Two upright walls join the floor plate and the top plate of a mobile robot, 142 mm apart, and this is one of them; 400 are needed a year. Measured from the robot's centreline and middle, a 150 mm wide battery slides between the walls, a gearbox begins 85 mm out and rises as far as 91 mm above the floor plate, and the top plate's M6 screws come down 97 mm out, at 115 and 278 mm fore and aft. Two M12 × 1 switches must be held 162 mm behind the middle, 60 and 122 mm above the floor plate, which is 700 mm long, and when the lift hits its upper stop it pulls the two plates apart with 3 kN, half of it on each wall. The stops push the top plate up at 76 and 138 mm behind the middle. The wall's lower edge is welded to the floor plate.

The battery needs the inside and the gearbox the lower outside, so the wall is thin and its flange folds outward at the top, above the gearbox. Laser-cut 4 mm S235 with one bend does this. The inner face lies at 78 mm, 3 mm from the battery, and the outer face at 82 mm, 3 mm from the gearbox.

The flange reaches 108 mm and takes clinch nuts for the M6 screws. The screw 115 mm behind the middle stands between the lift's stops and takes most of the 1.5 kN. If it takes all of it, it bends the flange with 1500 N × 15 mm. Over 40 mm of its length that is about 210 MPa, which is only a tenth below the 235 MPa at which S235 yields.

The wall itself is lightly stressed, so three windows take out 0.6 kg. The switches screw into tapped holes. The web is 640 mm long and the same from either end, so one piece serves both sides.

The part in CadQuery (millimetres):

```python
"""Spine web."""

import cadquery as cq

SIDES = (-1, 1)  # left and right, or rear and front
CLINCH_HOLE = {3: 4.2, 4: 5.4, 5: 6.4, 6: 8.7}
STEEL, STEEL_BEND = 4, 5  # chassis sheet
FLOOR_Z = 30
FLOOR_TOP = FLOOR_Z + STEEL
SPINE_X, SPINE_Y, SPINE_FLANGE = 78, 320, 30
TOP_Z = 176
TOP_SCREW_X, TOP_SCREW_YS = 97, (-278, -115, 115, 278)
WEB_WINDOWS = [(0, 105, 150, 90), (-255, 138, 80, 36), (255, 138, 80, 36)]  # y, z, length, height
RACK_Y = -162
STROKE = 50
OVERTRAVEL = 2
NUT_Z = 95
NUT_T = 10
LIMIT_ZS = (NUT_Z - OVERTRAVEL / 2, NUT_Z + NUT_T + STROKE + OVERTRAVEL / 2)

high = TOP_Z - FLOOR_TOP
outer_bend = STEEL_BEND + STEEL

# The bent sheet: an upright web with a flange along its top
web = (
    cq.Workplane("XZ")
    .moveTo(SPINE_X, 0)
    .lineTo(SPINE_X, high - outer_bend)
    .tangentArcPoint((outer_bend, outer_bend))
    .lineTo(SPINE_X + SPINE_FLANGE, high)
    .lineTo(SPINE_X + SPINE_FLANGE, high - STEEL)
    .lineTo(SPINE_X + outer_bend, high - STEEL)
    .tangentArcPoint((-STEEL_BEND, -STEEL_BEND))
    .lineTo(SPINE_X + STEEL, 0)
    .close()
    .extrude(SPINE_Y, both=True)
)

side = cq.Plane.named("YZ", origin=(SPINE_X, 0, -FLOOR_TOP))
for y, z, length, height in WEB_WINDOWS:
    window = (
        cq.Workplane(side)
        .center(y, z)
        .rect(length, height)
        .extrude(STEEL)
        .edges("|X")
        .fillet(12)
    )
    web = web.cut(window)

limit_holes = (
    cq.Workplane(side)
    .pushPoints([(s * RACK_Y, z) for s in SIDES for z in LIMIT_ZS])
    .circle(12 / 2)
    .extrude(STEEL)
)
top_holes = (
    cq.Workplane("XY", origin=(0, 0, high))
    .pushPoints([(TOP_SCREW_X, y) for y in TOP_SCREW_YS])
    .circle(CLINCH_HOLE[6] / 2)
    .extrude(-STEEL)
)

result = web.cut(limit_holes).cut(top_holes)
```
